A camera drone's folding arm is locked by a pin that the user pushes through a hinge bracket and pulls out by hand. We need a catch on the bracket's outer face that keeps this pin in against vibration; it carries none of the arm's load.

Take the centre of an M3 tapped hole in that face as datum. The pin comes through the face 18 mm below it, square to the face. The pin is 3.96 mm in diameter with a tapered nose. When it is home, a groove 3.1 mm in diameter reaches from the face to 3.6 mm outside it. The groove's outer flank slopes at 45°, so a firm pull should open the catch, and a push should close it. No separate spring, please. It is used outdoors, many times a season. We need 4,000 a year.

The catch has to open by almost 1 mm again and again and still sit in a 3.6 mm groove. I cut it as one flat piece from 3 mm acetal sheet, which is springy and slides well on steel, and leaves 0.6 mm to spare in the groove.

Two prongs straddle the pin. Their gap is 3 mm, so they grip the 3.1 mm groove lightly and don't rattle. To let the 3.96 mm pin pass, each prong moves (3.96 − 3)/2 = 0.48 mm. Each is 1.4 mm wide and springs over 11 mm, so the strain at its root is 1.5 × 1.4 × 0.48/11² = 0.8%, which acetal takes repeatedly.

The prongs run 3 mm past the pin's centre, so that they hold it at its full width. Above them the body widens to 7.4 mm round a 3.4 mm screw hole. Corners are rounded 0.6 mm, also at the prongs' roots, where a sharp corner would start a crack. The flat outline needs no mould.

The model, in FreeCAD:

```python
"""Latch. Two springy prongs that sit in the lock pin's groove; the screw is at the origin."""

import math

import FreeCAD as App
import Part
from FreeCAD import Vector

M3_CLEAR = 3.4
LATCH_T, LATCH_W, LATCH_Z, LATCH_GAP, LATCH_TIP, PRONG_W, PRONG_L = 3, 7.4, 18, 3, 3, 1.4, 11


def rounded(corners, radius):
    """A polygon with all its corners rounded."""
    points = [Vector(x, y, 0) for x, y in corners]
    arcs = []
    for i, corner in enumerate(points):
        back = (points[i - 1] - corner).normalize()
        ahead = (points[(i + 1) % len(points)] - corner).normalize()
        inward = (back + ahead).normalize()
        half_angle = back.getAngle(ahead) / 2
        setback = radius / math.tan(half_angle)
        middle = corner + inward * (radius / math.sin(half_angle) - radius)
        arcs.append((corner + back * setback, middle, corner + ahead * setback))
    edges = []
    for i, (start, middle, end) in enumerate(arcs):
        edges.append(Part.LineSegment(arcs[i - 1][2], start).toShape())
        edges.append(Part.Arc(start, middle, end).toShape())
    return Part.Face(Part.Wire(edges))


def mirrored(half):
    """An outline from its right half."""
    return [*half, *[(-x, y) for x, y in reversed(half)]]


inner, outer, tip = LATCH_GAP / 2, LATCH_GAP / 2 + PRONG_W, -LATCH_Z - LATCH_TIP
outline = rounded(mirrored([(inner, PRONG_L - LATCH_Z), (inner, tip), (outer, tip), (outer, PRONG_L - LATCH_Z), (LATCH_W / 2, -2), (LATCH_W / 2, LATCH_W / 2)]), 0.6)
latch = outline.extrude(Vector(0, 0, LATCH_T))
latch = latch.cut(Part.makeCylinder(M3_CLEAR / 2, LATCH_T + 2, Vector(0, 0, -1)))

result = latch
Part.show(result)
```
